- The ribs of a flapping wing for a robot of about 0.16 g; a 0.002 mm film bonded to it makes the wing surface.
- Datum: x outboard from the stroke axis, z from the pitch line.
- The pitch hinge's lower half runs from x = 1.15 to 3.75, and from z = -0.10 down to -0.93. Its front leaf, 0.09 thick, can be notched to receive the wing's root. The upper half doesn't pitch: it also ends at x = 3.75, and reaches from z = 0.10 up to 0.85. The wing must clear it.
- The surface should be about 10 mm long and 4 deep.
- Tip no further out than x = 14; lowest edge no deeper than z = -4.5, above the floor.
- Motion: 90 degrees of sweep at 280 Hz, pitching up to 73 degrees each way.
- Inertia of wing and hinge about the stroke axis: under 40 mg mm².
- A second ply may be laminated over the inner part.
- 40 a year.

Inertia grows with the square of the distance from the axis, so material belongs at the root and hardly any at the tip. I use one ply of phenolic laminate, 0.08 mm thick, and leave further depth to the second ply inboard.

The spar follows the leading edge, about 0.18 mm wide where it leaves the root and 0.06 at the tip, 12.35 mm from the stroke axis. Two veins, one from the spar and one from the root, slope down at 38 degrees to the rim, tapering from 0.11 toward 0.05 mm. A curved vein, 0.08 wide, holds the inner edge of the film. The forks have 0.12 mm blends, since the spar and veins bend there on every beat.

The root is a small truss with two holes. A tooth between two notches keys it into the hinge's front leaf, so it can't be glued on askew. I estimate 34 mg mm² with the hinge, to be checked on a sample. The laser cuts it in its sheet, and it is freed after pressing.

CAD program (build123d, mm):

```python
"""Wing skeleton, drawn flat: x counts from 0.25 outboard of the stroke axis, y is the height above the pitch line."""

from math import cos, radians, sin
from build123d import *

SKELETON_T = 0.08
ROOT_IN, ROOT_LOW = 2.4, -1.05
TEETH = [(ROOT_IN, -0.55), (2.62, -0.55), (2.62, -0.8), (2.85, -0.8), (2.85, -0.3), (3.1, -0.3), (3.1, -0.8), (3.33, -0.8), (3.33, -0.55)]
SPAR_ROOT, SPAR_STRAIGHT, SPAR_RISE = (3.65, 0.37), 4.9, 9
RIM = [(6.2, 27), (1.05, 114), (5.4, 13), (11.0, 20), (5.2, 36)]  # radius and angle of each arc, round the tip
SPAR_TIP_W, SPAR_TAPER = 0.06, 1.0  # the spar widens toward its root by this angle
VEIN_W, VEIN_TIP_W, ROOT_VEIN_W = 0.11, 0.05, 0.08
SPAR_END, ROOT_VEIN_END = 0.2, -2.75
VEINS, VEIN_L, VEIN_DROOP = [(7.5, 0.9), (4.6, -0.18)], 4.6, 38
FORKS, BLEND_R = [(5.2, 0.4), (7.55, 0.8), (7.7, 0.85), (4.6, -0.27), (4.7, -0.17)], 0.12  # inside corners between spar, truss and veins
TRUSS = [(3.56, -0.55), SPAR_ROOT, (5.3, 0.5), (3.85, ROOT_LOW), (ROOT_IN, ROOT_LOW)]
TRUSS_HOLES = [[(4.02, 0.24), (4.88, 0.38), (4.46, -0.03)], [(4.0, 0.04), (3.92, -0.7), (4.33, -0.17)]]
TRUSS_R = 0.05


def polar(radius, angle):
    return Vector(radius * cos(radians(angle)), radius * sin(radians(angle)))


def outline(points):
    with BuildSketch() as sketch:
        with BuildLine():
            Polyline(points, close=True)
        make_face()
    return sketch.sketch


def planform(inset=0.0):
    """The wing outboard of its root, with the rim set in by inset."""
    with BuildSketch() as wing:
        with BuildLine():
            start = Vector(SPAR_ROOT) + polar(inset, SPAR_RISE - 90)
            edge = PolarLine(start, SPAR_STRAIGHT, SPAR_RISE)
            for radius, angle in RIM:
                edge = JernArc(edge @ 1, edge % 1, radius - inset, -angle)
            TangentArc(edge @ 1, (ROOT_IN + inset, ROOT_LOW), tangent=edge % 1)
            Polyline((ROOT_IN + inset, ROOT_LOW), (start.X, ROOT_LOW), start)
        make_face()
    return wing.sketch


def venation():
    """The outline of root, truss, spar and veins."""
    whole, root = planform(), outline(TEETH + TRUSS)
    span = whole.bounding_box().max.X
    inside_spar = planform(SPAR_TIP_W).rotate(Axis((span, SPAR_END, 0), (0, 0, 1)), SPAR_TAPER)
    inside_root_vein = planform(ROOT_VEIN_W)
    with BuildSketch() as spar:
        with Locations((0, SPAR_END)):
            Rectangle(2 * span, span, align=Align.MIN)
        add(inside_spar, mode=Mode.SUBTRACT)
    with BuildSketch() as root_vein:
        with Locations((0, ROOT_VEIN_END)):
            Rectangle(span / 2, ROOT_LOW - ROOT_VEIN_END, align=Align.MIN)
        add(inside_root_vein, mode=Mode.SUBTRACT)
    with BuildSketch() as holes:
        for corners in TRUSS_HOLES:
            Polygon(corners, align=None)
        fillet(holes.vertices(), TRUSS_R)
    with BuildSketch() as veins:
        add([spar.sketch, root_vein.sketch])
        with Locations([Location(start, -VEIN_DROOP) for start in VEINS]):
            Polygon((0, -VEIN_W / 2), (VEIN_L, -VEIN_TIP_W / 2), (VEIN_L, VEIN_TIP_W / 2), (0, VEIN_W / 2), align=None)
        add(whole, mode=Mode.INTERSECT)
        add(root)
        fillet([veins.vertices().sort_by_distance(fork)[0] for fork in FORKS], BLEND_R)
        add(holes.sketch, mode=Mode.SUBTRACT)
    return veins.sketch


veins = venation()
with BuildPart() as skeleton:
    extrude(veins, amount=SKELETON_T, dir=(0, 0, 1))

result = skeleton.part
```
